Rain must stay out of a road-marking robot's electronics box where a flat metal cover closes an opening in the deck; measured from the middle of the cover's rear edge, the cover is 270 mm wide for 298 mm and narrows to 244 mm at its front edge, 436 mm ahead, while the opening is 192 mm wide and runs from 18 to 410 mm ahead. Eight screws in 7.1 mm spacers hold the cover 4 mm above the deck, at ±124 mm and 11 ahead, ±108 at 165 and 217, and ±112 at 425; an antenna's foot starts 140 mm from the centre line and a grease cap 442 mm ahead. The seal, 200 a year, stays on the deck when the cover is lifted and must not bow it.

The gap is fixed at 4 mm by the spacers, so the seal's thickness sets its squeeze. Soft closed-cell EPDM foam, 6 mm thick, is pressed by (6 - 4) / 6 = 33%, which leaves something in hand where the cover bows between screws.

The ring is only 9 mm wide. A broad mat would push harder on the cover and bow it more. Five millimetres lie under the cover and four show outside it, which puts the outer edge at 139 mm from the centre line and 440 mm ahead, just short of antenna and grease cap. The inner edge passes the corner spacers by 2.4 mm, so the foam needs no screw holes and the seal runs unbroken. But the screws then stand inside the ring, and rain can creep under their heads and down through the cover's holes. The ring can't stop that, so the cover's designer is asked for a rubber-faced sealing washer under the head of each of the eight M4 screws: stainless steel with EPDM, 10 mm across and at most 2 mm thick when tight. Through the 3 mm cover, that leaves 10 - 3 - 2 = 5 mm of an M4 x 10 screw in its spacer's thread.

It is cut flat in one piece, without joints that could open. At 200 a year a laser does this without a cutting die. Glued to the deck all round, the ring stays there when the cover is lifted. The model below has only the bare ring, without washers and glue.

The part in build123d (millimetres):

```python
"""Hatch gasket. A narrow ring, so that the hatch (the cover) bows little as it squeezes it.
The hatch's screws stand inside the ring, so they need sealing washers under their heads.

The origin lies on the deck, 2 mm behind the middle of the cover's rear edge; ahead is -y and up is z.
"""

from build123d import *

CUT = Mode.SUBTRACT
HATCH_OUTLINE = ((135, -2), (135, -300), (122, -438))
HATCH_FOAM_T = 6
GASKET_LAP, GASKET_BED = 4, 5  # the gasket shows this far round the hatch, and lies this far under it


def mirrored(*points):
    """A closed outline from its half at +x."""
    return [*points, *[(-x, y) for x, y in reversed(points)]]


UP = (0, 0, 1)


def outline(plane, points, radius=0):
    """A polygon; a corner takes its own third number as its radius, or else the common one."""
    with BuildSketch(plane) as sketch:
        Polygon(*[p[:2] for p in points], align=None)
        for p in points:
            if r := p[2] if len(p) > 2 else radius:
                fillet(sketch.vertices().sort_by_distance((*p[:2], 0))[0], r)
    return sketch.sketch


edge = outline(Plane.XY, mirrored(*HATCH_OUTLINE), 8)
with BuildPart() as gasket:
    extrude(offset(edge, GASKET_LAP, mode=Mode.PRIVATE), amount=HATCH_FOAM_T, dir=UP)
    extrude(offset(edge, -GASKET_BED, mode=Mode.PRIVATE), amount=HATCH_FOAM_T, dir=UP, mode=CUT)

result = gasket.part
```
